A welding robot carries its wire spool, about 15 kg when full, on an upright steel plate beside the turret. The plate is held only at its foot and would sway as the turret swings. Design the brace that ties it to the turret deck.

Take the base axis and the deck's top as datum; x runs sideways toward the plate, y to the rear. The plate's inner face stands at x = 190. It has two M6 threads at y = 22, 40 and 110 mm above the deck. The deck has two M6 threads at x = 132 and 158, y = 22. The spool's centre is at y = 175, 195 mm above the deck and about 70 mm outside the plate.

Motor leads leave a hood that ends at x = 56, so stay beyond x = 100. Spatter and dust are normal here. 300 a year.

The static load is slight: 15 kg at 70 mm is 10 N m, and the upper screws hold it with under 100 N. What counts is stiffness against sway, so the brace is an upright web that works in its own plane. The spool's centre lies 153 mm behind the brace's screws, and over that length the plate's own stiffness must hold it.

It is one piece of 4 mm S235, laser-cut, with two bends of 5 mm inside radius: a foot on the deck and a flange against the plate. Both turn to the rear and reach 40 mm from the web's front face, which puts the holes about 15 mm clear of the bends.

The foot is 52 mm wide for its two screws. The flange is 166 mm tall and runs past both plate screws toward the spool's height. The two bends stop short of their common corner, so they do not run into each other. The web's upper inner corner is cut away at a slope. Powder coating protects it.

The model, in CadQuery:

```python
"""Spool brace. z counts from the robot's floor, 250 below the deck's top."""

import math
import cadquery as cq

CLEAR = {3: 3.4, 4: 4.5, 5: 5.5, 6: 6.6, 8: 9, 10: 11}  # ISO 273 medium

DECK = 250
SPOOL_X = 190
BRACE_POINTS = ((132, 22), (158, 22))

BRACE_T, BRACE_Y, BRACE_FOOT, BRACE_LEG, BRACE_TOP = 4, -5, (118, 170), 40, 438
BRACE_FLANGE = (DECK + 22, BRACE_TOP)
BRACE_BOLTS = ((22, 290), (22, 360))


def bent_leg(root, t, r, leg, width):
    """A bend of 90 degrees and its leg. The sheet ends at the origin of root, along its x, and turns toward its y; it is so wide along its z."""
    s = math.sqrt(0.5)
    return (
        cq.Workplane(root)
        .moveTo(0, 0)
        .lineTo(0, t)
        .threePointArc((r * s, t + r - r * s), (r, t + r))
        .lineTo(r, leg)
        .lineTo(r + t, leg)
        .lineTo(r + t, t + r)
        .threePointArc(((r + t) * s, (r + t) * (1 - s)), (0, 0))
        .close()
        .extrude(width)
    )


BRACE_R = 5  # inside its bends
BRACE_WEB = (
    (BRACE_FOOT[0], DECK + BRACE_T + BRACE_R),
    (BRACE_FOOT[1], DECK + BRACE_T + BRACE_R),
    (SPOOL_X - BRACE_T - BRACE_R, BRACE_FLANGE[0]),
    (SPOOL_X - BRACE_T - BRACE_R, BRACE_TOP),
    (SPOOL_X - 34, BRACE_TOP),
    (BRACE_FOOT[0], 385),
)

web = cq.Workplane("XZ", origin=(0, BRACE_Y, 0)).polyline(BRACE_WEB).close().extrude(-BRACE_T)
foot = bent_leg(
    cq.Plane((BRACE_FOOT[0], BRACE_Y, BRACE_WEB[0][1]), (0, 0, -1), (1, 0, 0)),
    BRACE_T, BRACE_R, BRACE_LEG, BRACE_FOOT[1] - BRACE_FOOT[0],
)
flange = bent_leg(
    cq.Plane((BRACE_WEB[2][0], BRACE_Y, BRACE_FLANGE[0]), (1, 0, 0), (0, 0, 1)),
    BRACE_T, BRACE_R, BRACE_LEG, BRACE_TOP - BRACE_FLANGE[0],
)
foot_holes = (
    cq.Workplane("XY", origin=(0, 0, DECK + BRACE_T))
    .pushPoints(BRACE_POINTS)
    .circle(CLEAR[6] / 2)
    .extrude(-BRACE_T)
)
flange_holes = (
    cq.Workplane("YZ", origin=(SPOOL_X, 0, 0))
    .pushPoints(BRACE_BOLTS)
    .circle(CLEAR[6] / 2)
    .extrude(-BRACE_T)
)

result = web.union(foot).union(flange).cut(foot_holes).cut(flange_holes)
```
